Two identical pieces, one pushed on from each end, keep the winding of a small 12 V motor off its steel core. The one at the lower end also carries the circuit board. Heights are from the core's end face, in mm.

- Core: 10 high, with four teeth 2.4 wide. Slots run from radius 4.5 to 7.8 and open outward through 1.8 mouths.
- Coils: 50 turns of 0.18 wire on each tooth, wound under tension. They need 1.6 of radial length.
- Board: its face lies at height 3.3; its bore is 8.2.
- Pins: four, Ø0.8, at radius 7.95 on the teeth's centre lines. They are pressed in, then soldered to the board.
- A tube of Ø7.6 passes through the middle.
- A magnet of 18.4 bore turns outside.
- Fire rating V-0.
- Supply 1.2 million a year.

The winding needs a thin wall everywhere it could touch steel, and the board needs a firm seat. PA6 V0 is moulded in a straight pull, parted at the face that lies on the core.

Liners line each slot and reach 4.75 mm down, so the pair leaves 0.5 mm open at mid-height. They have 0.1 mm of play at the top, and their wall thins from 0.7 to about 0.6 mm with draft. A 0.7 mm plate covers the end of the core, with a radius of 8.8 mm that clears the magnet by 0.4 mm.

A collar and an outer lip hold the coil between radii 5.3 and 7.0 mm. The collar is 3.3 mm high, so the board rests on it, and its 8.8 mm bore clears the tube. Four posts have 0.76 mm holes, 2 mm deep, which grip the pins by 0.04 mm and keep 0.6 mm of plastic and more between pin and core. PA6 softens easily, so soldering has to be quick.

CAD program (CadQuery, mm):

```python
"""Insulator. Its plate lies on the core at z = 0, and its liners reach down to the middle of the stack."""

from math import radians, tan
import cadquery as cq

DRAFT = 0.6
SLOPE = tan(radians(DRAFT))
SIDE = 40
BOARD_T = 0.8
BOARD_Z = 4.2
CORE_Z = 8.3
SHEETS = 20
SHEET_T = 0.5
CORE_R, RING_R, SHOE_R, TOOTH_W, SLOT_MOUTH = 8.9, 4.5, 7.8, 2.4, 1.8
CORE_H = SHEETS * SHEET_T
LINER_T, LINER_PLAY, LIP_H, COLLAR_T, POST_W = 0.7, 0.1, 2.6, 0.9, 2.4
PLATE_R, COLLAR_H = CORE_R - 0.1, CORE_Z - BOARD_Z - BOARD_T
PIN_D = 0.8
PIN_R = 7.95
PIN_SEAT = 2
PIN_PRESS = 0.04


def ring(outer_d, bore, height):
    return cq.Workplane("XY").circle(outer_d / 2).circle(bore / 2).extrude(height)


def spokes(angle, width, start=0, length=SIDE):
    """Four strips that run outward, the first at an angle."""
    return cq.Workplane("XY").polarArray(start + length / 2, angle, 360, 4).rect(length, width)


def slots(inset=0):
    """The four winding slots of the core, smaller all round by inset."""
    return (
        cq.Sketch()
        .circle(SHOE_R - inset)
        .circle(RING_R + inset, mode="s")
        .rect(SIDE, TOOTH_W + 2 * inset, mode="s")
        .rect(TOOTH_W + 2 * inset, SIDE, mode="s")
    )


inset, reach = LINER_PLAY + LINER_T, CORE_H / 2 - 0.25
collar_r, lip_r = RING_R + inset, SHOE_R - inset

liners = (
    cq.Workplane("YX")
    .placeSketch(slots(LINER_PLAY).vertices().fillet(0.3))
    .extrude(reach, taper=DRAFT)
)
posts = (
    spokes(0, POST_W, start=lip_r + 0.2)
    .extrude(LIP_H)
    .intersect(cq.Workplane("XY").circle(PLATE_R).extrude(LIP_H))
)
plate_openings = cq.Workplane("XY").placeSketch(slots(inset)).extrude(LINER_T)
liner_openings = (
    cq.Workplane("XY", origin=(0, 0, -reach))
    .placeSketch(slots(inset - SLOPE * reach))
    .extrude(reach, taper=DRAFT)
)
slot_mouths = spokes(45, SLOT_MOUTH, start=RING_R + 2, length=3).extrude(CORE_H, both=True)

insulator = (
    liners
    .union(ring(2 * PLATE_R, 2 * (collar_r - COLLAR_T), LINER_T))
    .union(ring(2 * (lip_r + COLLAR_T), 2 * lip_r, LIP_H))
    .union(ring(2 * collar_r, 2 * (collar_r - COLLAR_T), COLLAR_H))
    .union(posts)
    .cut(plate_openings)
    .cut(liner_openings)
    .cut(slot_mouths)
    .copyWorkplane(cq.Workplane("XY", origin=(0, 0, LIP_H)))
    .polarArray(PIN_R, 0, 360, 4)
    .hole(PIN_D - PIN_PRESS, PIN_SEAT)
)

result = insulator
```
